Two of these guide a 98 kg truck battery as it is pushed sideways by hand through a door, and carry it afterwards. They lie on a steel ballast stack 790 mm long in the sliding direction, whose top has M12 threads 375 mm either side of the middle of its length, in rows 50 mm (for the battery's own screws) and 100 mm from the battery's centre line. The battery's plinth is 160 mm wide, its wider case begins 24 mm above the plinth's underside, and the door sill stands 7 mm above the stack; 300 runners are needed a year.

The battery must slide without grease and clear the sill. Acetal does the first: at a friction of 0.2 the push is about 190 N. A bearing strip 8 mm thick does the second, with 1 mm to spare.

Each runner is milled from bar, 790 long and 80 wide. The outer 32 mm rises to 15 mm as a lip, whose face stands 82 mm from the battery's centre line, so the plinth has 2 mm of play a side.

An Ø18 hole at one end of the lip and a slot at the other, 18 mm wide and 24 mm long, take the runner's own screws inside steel sleeves, because acetal would creep under their preload. With a 2 mm sleeve flange and a 12 mm screw head, the stack reaches 29 mm, under the case at 32. Two Ø18 holes in the thin strip let the battery's screws through to the ballast. Those do clamp the acetal, so they are tightened only lightly, and go in with medium threadlocker, because so little preload would let them work loose as the truck drives.

The slot lies lengthwise and gives the runner room to grow. Acetal expands about 0.1 mm per metre and kelvin more than steel, which makes 1.5 mm over the 750 mm between the lip's screws when it warms by 20 K. With two round holes the sleeves would leave 0.2 mm, and with the battery out the runner could bow upward; the slot leaves 3 mm either way. The lip is milled 0.1 to 0.3 mm under its 15 mm, so that the sleeves' flanges don't pinch it and it can slide.

The model, in build123d:

```python
"""Battery runner. Bears the battery's plinth and guides it by its lip; y = 0 is the lip's face."""

import math
from build123d import *

Z = Vector(0, 0, 1)
SIDES = (1, -1)
BALLAST_T = 50
BALLAST_HALF = 395
RUNNER_T, RUNNER_H, RUNNER_W, RUNNER_LIP = 8, 15, 80, 32  # lip's height 15 -0.1/-0.3, free under the sleeves' flanges
RUNNER_HOLE, RUNNER_SLOT = 18, 24  # the slot lets the runner grow lengthwise
PLINTH_HALF = 80
BATTERY_SCREW_X = 375
BATTERY_SCREW_DY = 2 * BALLAST_T
RUNNER_IN = PLINTH_HALF + 2  # from the battery's middle to a runner's lip


def sin(degrees):
    return math.sin(math.radians(degrees))


def tan(degrees):
    return math.tan(math.radians(degrees))


def rounded_path(points, closed=False):
    """Lines through points (x, y) or (x, y, corner radius)."""
    spots, corners = [Vector(*p[:2]) for p in points], []
    for k, p in enumerate(points):
        here = spots[k]
        if len(p) < 3 or not p[2]:
            corners.append((here, None, here))
            continue
        back, on = (spots[k - 1] - here).normalized(), (spots[(k + 1) % len(spots)] - here).normalized()
        half = back.get_angle(on) / 2
        corners.append((here + back * (p[2] / tan(half)), here + (back + on).normalized() * (p[2] / sin(half) - p[2]), here + on * (p[2] / tan(half))))
    edges = []
    for k, (start, middle, end) in enumerate(corners):
        if middle is not None:
            edges.append(Edge.make_three_point_arc(start, middle, end))
        following = corners[(k + 1) % len(corners)][0]
        if (closed or k < len(corners) - 1) and (following - end).length > 1e-6:
            edges.append(Edge.make_line(end, following))
    return Wire(edges)


def outline(points, plane=Plane.XY):
    """A sketch on the plane through points (x, y) or (x, y, corner radius)."""
    area = sum(a[0] * b[1] - b[0] * a[1] for a, b in zip(points, [*points[1:], points[0]]))
    return plane * Face(rounded_path(points if area > 0 else points[::-1], closed=True))


def side_plane(x):
    """Lengthwise and upright: a sketch's x and y are the truck's y and z."""
    return Plane(origin=(x, 0, 0), x_dir=(0, 1, 0), z_dir=(1, 0, 0))


def bore(spots, way, d, depth):
    add([Solid.make_cylinder(d / 2, depth, Plane(origin=tuple(at), z_dir=tuple(way))) for at in spots], mode=Mode.SUBTRACT)


def holes(spots, d, t=60):
    """Holes through a plate that lies on XY."""
    bore([(x, y, -1) for x, y in spots], Z, d, t + 2)


with BuildPart() as runner:
    extrude(outline([(-RUNNER_LIP, 0), (RUNNER_W - RUNNER_LIP, 0), (RUNNER_W - RUNNER_LIP, RUNNER_T), (0, RUNNER_T), (0, RUNNER_H), (-RUNNER_LIP, RUNNER_H)],
                    side_plane(-BALLAST_HALF)), 2 * BALLAST_HALF)
    holes([(-BATTERY_SCREW_X, RUNNER_IN - BATTERY_SCREW_DY), *((side * BATTERY_SCREW_X, RUNNER_IN - BATTERY_SCREW_DY / 2) for side in SIDES)], RUNNER_HOLE)
    with BuildSketch():
        with Locations((BATTERY_SCREW_X, RUNNER_IN - BATTERY_SCREW_DY)):
            SlotOverall(RUNNER_SLOT, RUNNER_HOLE)
    extrude(amount=RUNNER_H, mode=Mode.SUBTRACT)

result = runner.part
```
